Twenty-four lead-acid cells, 345 kg in all, stand in a painted steel case on a truck for explosive atmospheres. I need an insulating layer between them and the case's floor, so that spilled acid or a cracked cell can't make a path to the steel. It mustn't feed a flame.

The floor inside is 808 × 294 mm, flat, with welded corners. The cells cover 800 × 288 of it. Wall liners, 1.5 thick, will stand on this layer, against the walls. Height is short, so stay under 3 mm. One a truck, 40 a year.

Flame-retardant ABS insulates, stands battery acid and comes as sheet. The load is gentle: 345 kg on 800 × 288 is 0.015 MPa, so thickness is a matter of handling and not of strength. I take 1.5 mm.

The liner measures 807 × 293, half a millimetre short of each wall, so that it drops into a welded case without trimming. The wall liners are thicker than that gap and stand on its edge, so they cover the gap. Acid would still creep through that joint to the steel, so the wall liners are bedded on it in an unbroken bead of acid-resistant elastic sealant, and their upright corner joints are sealed too. Then no bare steel faces the cells. It has no holes, since any hole would be a path for acid.

A plain rectangle for 40 trucks a year is cut from sheet on a guillotine. A laser is out: it melts ABS, and the fumes are poisonous, with hydrogen cyanide among them. A moulded tray would save the joints, but its tool would never pay. Beads of elastic sealant hold the liner down.

The model, in FreeCAD:

```python
"""Floor liner. The liners insulate the whole inside of the case from the cells."""

import FreeCAD as App
import Part
from FreeCAD import Vector

CASE = (820, 300)
CASE_SIDE_T = 3
CASE_END_T = 6
LINER_T = 1.5
CASE_ROOM = (CASE[0] - 2 * CASE_END_T, CASE[1] - 2 * CASE_SIDE_T)

length = CASE_ROOM[0] - 1
width = CASE_ROOM[1] - 1
liner = Part.makeBox(length, width, LINER_T, Vector(-length / 2, -width / 2, 0))

result = liner
Part.show(result)
```
